Design the see-through housing that carries the crankshaft of a motor-driven display engine. Datum: centre of the underside, x forward, z up.

- Crankshaft: axis at z = 18, journals of 8 at x = −109, 0 and 109. Bearing caps are 6 wide and 21.4 across, screwed at y = ±8. Shaft and rods sweep a radius of 23 and go in from above.
- Pan below: 230 × 84, fixed at (±108.5, ±38), with a notch 7 wide and 1.5 deep at (−114, 20).
- Block above, at z = 38: 230 × 58, fixed at (±24, ±33) and (±72, ±33). Its end tongues reach down to the shaft, 16 wide at the rear and 14 at the front.
- Front cover: seats at x = 121, with pegs of 2.6 at y = ±13, z = 8.
- Crank sprocket: its flange starts at x = 128.6, 9.2 in radius, and has a timing notch that points straight down as piston 1 is at the top. The housing carries the pointer for it.
- Rear units: seats at x = −121, fixed at (±16.5, 5) and (±27, 18) as (y, z).
- Screws: tapping, ST2.2 × 6.5, throughout.

A jam loads a bearing with 10 N. The shaft runs dry, below 80 rpm. Yearly need: 30,000.

The shaft must be seen and must drop in from above, so the housing is a clear ABS shell, open at top and bottom. Its sides curve from 81 wide at the foot to 58 under the block. Walls are about 2, and polished tool faces keep them clear.

The core comes from below and forms the inside of the curved sides, which narrow upward. The cavity forms the outside, and reaches in from above to meet the core at the shaft's axis, where it shapes the bores. The saddles are bored 8.3 for 0.3 of play. The middle one is 6 wide on a bulkhead that draft thins from 1.8 at the axis to 1.4 at the foot, and the end ones join the end walls. Even on 6 × 8, 10 N is only 0.2 MPa. Lips 1.5 high hold each cap's ears with 0.05 a side, so the cap can't sit off centre.

Slots of 16.3 and 14.3 in the end walls let the shaft in and take the block's tongues. A small key enters the pan's notch, which is off centre, so the case fits one way only.

The end bosses stand across the pull and need a slide at each end.

CAD program (CadQuery, mm):

```python
"""Crankcase."""

import math
import cadquery as cq

WALL = 2
DRAFT = 0.6
PLAY = 0.3
SLIP = 0.1
PEG = 2.6
PEG_L = 3
LIP = 1.5
PILOT = 1.8
CLEAR = 2.7
GRIP = 5.6
BOSS = 5.2
STAND_H = 30
SUMP_H = 24
PAN_W = 84
PAN_H = 22
NOTCH_Y = 20
CASE_L, CASE_W, CASE_H = 230, 81, 38
BLOCK_W = 58
PAN_Z = STAND_H + SUMP_H
CASE_Z = PAN_Z + PAN_H


def mirrored(*points):
    """The points and their images in both axes."""
    return sorted({(i * x, j * y) for x, y in points for i in (-1, 1) for j in (-1, 1)})


def along(xs, y=0):
    return [(x, y) for x in xs]


def shifted(points, dx, dy):
    """The points moved away from both axes."""
    return [(x + dx * math.copysign(1, x), y + dy * math.copysign(1, y)) for x, y in points]


def above(points, level):
    """(y, z) points of the engine, measured from a housing's own foot."""
    return [(y, z - level) for y, z in points]


HOOPS = mirrored(*along((3, 102.5, 113.5)))
CRANK_Z = 94
JOURNAL = 8
ROD_W = 6
ROD_EAR = 10.7
CAP_SCREWS = mirrored((0, 8))
MAINS, SEAT_W = (-109, 0, 109), 2 * ROD_EAR + 2.8  # main bearings, and the width over the lips that hold a cap
TONGUES = {-1: 16, 1: 14}  # close the crankcase's ends over the shaft, unlike so that the block fits one way
BELT_PITCH = 3
BELT_W = 6
BELT_X = 122.3
CRANK_TEETH = 15
COVER_SEAT = 121
REAR_SEAT = -121
CASE_SCREWS = mirrored((108.5, 38))
BLOCK_SCREWS = mirrored((24, 33), (72, 33))
MOUNT_SCREWS = along((-16.5, 16.5), 81)
BELL_SCREWS = along((-27, 27), CRANK_Z)
COVER_PEGS = along((-13, 13), 84)
HERE = [(0, 0)]
END = "YZ"


def block(length, width, z0, z1, at=HERE, r=0, on="XY", taper=DRAFT):
    """The rectangle extruded from z0 to z1 at each place, narrowing toward z1."""
    outline = cq.Workplane(on).workplane(offset=z0).pushPoints(at).rect(length - 2 * r, width - 2 * r)
    if r:
        outline = outline.offset2D(r)
    return outline.extrude(z1 - z0, taper=taper)


def boss(d, z0, z1, at=HERE, on="XY", taper=DRAFT):
    """The circle extruded from z0 to z1 at each place, narrowing toward z1."""
    return cq.Workplane(on).workplane(offset=z0).pushPoints(at).circle(d / 2).extrude(z1 - z0, taper=taper)


def hole(d, z0, z1, at=HERE, on="XY"):
    return boss(d, z0, z1, at, on, taper=0)


def pilot(mouth, end, at=HERE, on="XY"):
    """A cored hole in which a tapping screw forms its thread."""
    return boss(PILOT, mouth, end, at, on, taper=0.8)


def case_body(grow, length):
    """The crankcase's barrel section, grown outward."""
    foot, neck = CASE_W / 2 + grow, BLOCK_W / 2 + grow
    return (
        cq.Workplane(END)
        .moveTo(0, 0)
        .lineTo(foot, 0)
        .lineTo(foot - 0.3, 16)
        .tangentArcPoint((neck, CASE_H - 2 + 0.6 * grow), relative=False)
        .lineTo(neck - 0.05, CASE_H)
        .lineTo(0, CASE_H)
        .close()
        .extrude(length / 2 + 1, both=True)
        .mirror("XZ", union=True)
        .intersect(block(length, 2 * CASE_W, 0, CASE_H))
    )


CRANK_UP = CRANK_Z - CASE_Z


def case_room():
    return (
        case_body(-WALL, CASE_L - 2 * WALL - 0.6)
        .cut(block(2.2, CASE_W, CASE_H, 0))  # middle bulkhead
        .cut(block(ROD_W, SEAT_W, CRANK_UP, CRANK_UP - GRIP - 1))  # saddles of the main bearings
        .cut(block(ROD_W + 2, SEAT_W, CRANK_UP, CRANK_UP - GRIP - 1, mirrored((MAINS[-1] + 1, 0))))
        .cut(block(12, 12, CASE_H, 0, shifted(CASE_SCREWS, 0, 0.6)))
    )


def case_window():
    """The way down to the main bearings."""
    return (
        cq.Workplane("XY", origin=(0, 0, CRANK_UP))
        .rect(CASE_L - 4.8, SEAT_W + 1)
        .workplane(offset=CASE_H - CRANK_UP)
        .rect(CASE_L - 4.2, SEAT_W + 3.4)
        .loft(ruled=True)
        .union(block(12, BLOCK_W - 3, CASE_H, CRANK_UP, taper=3))
    )


CRANK_R = CRANK_TEETH * BELT_PITCH / math.tau

case = (
    case_body(0, CASE_L)
    .union(case_body(1.3, CASE_L).intersect(block(3, 2 * CASE_W, 0, CASE_H, HOOPS)))
    .union(block(CASE_L, PAN_W - 0.4, 0, 1.6))
    .union(boss(6.6, 22, CASE_H, BLOCK_SCREWS))
    .union(boss(BOSS, -CASE_L / 2 + 1, REAR_SEAT, above(MOUNT_SCREWS + BELL_SCREWS, CASE_Z), on=END))
    .union(boss(BOSS + 0.6, CASE_L / 2 - 1, COVER_SEAT, above(COVER_PEGS, CASE_Z), on=END))
    .cut(hole(PEG + SLIP, COVER_SEAT, COVER_SEAT - PEG_L - 1, above(COVER_PEGS, CASE_Z), on=END))
    # points at the crank sprocket's notch as piston 1 is at the top
    .union(block(1.6, 4.5, CASE_L / 2 - 1, BELT_X + BELT_W - 1, [(0, CRANK_UP - CRANK_R - 5)], on=END))
    .cut(case_room())
    .cut(case_window())
)

lip = (SEAT_W - SLIP) / 2 - ROD_EAR
case = (
    case.union(
        block(ROD_W - 1, lip, CRANK_UP, CRANK_UP + LIP, mirrored(*along(MAINS, (SEAT_W - lip) / 2)), taper=5)
    )
    .cut(block(7.4, 12, CASE_H, WALL, shifted(CASE_SCREWS, 0, 2.7), r=2))
    .cut(hole(CLEAR, 0, WALL, CASE_SCREWS))
    .union(block(1.6, 5, 0, -1.2, [(1.2 - CASE_L / 2, NOTCH_Y)]))  # keys into the pan's notch
)
for way, wide in TONGUES.items():
    case = case.cut(block(6, wide + PLAY, CASE_H, CRANK_UP, [(way * (CASE_L / 2 - 1), 0)]))

case = (
    case.cut(hole(JOURNAL + PLAY, -CASE_L, CASE_L, [(0, CRANK_UP)], on=END))
    .cut(pilot(CRANK_UP, CRANK_UP - GRIP, [(x, y) for x in MAINS for _, y in CAP_SCREWS]))
    .cut(pilot(CASE_H, 20, BLOCK_SCREWS))
    .cut(pilot(REAR_SEAT, REAR_SEAT + GRIP + 1, above(MOUNT_SCREWS + BELL_SCREWS, CASE_Z), on=END))
)

result = case
```
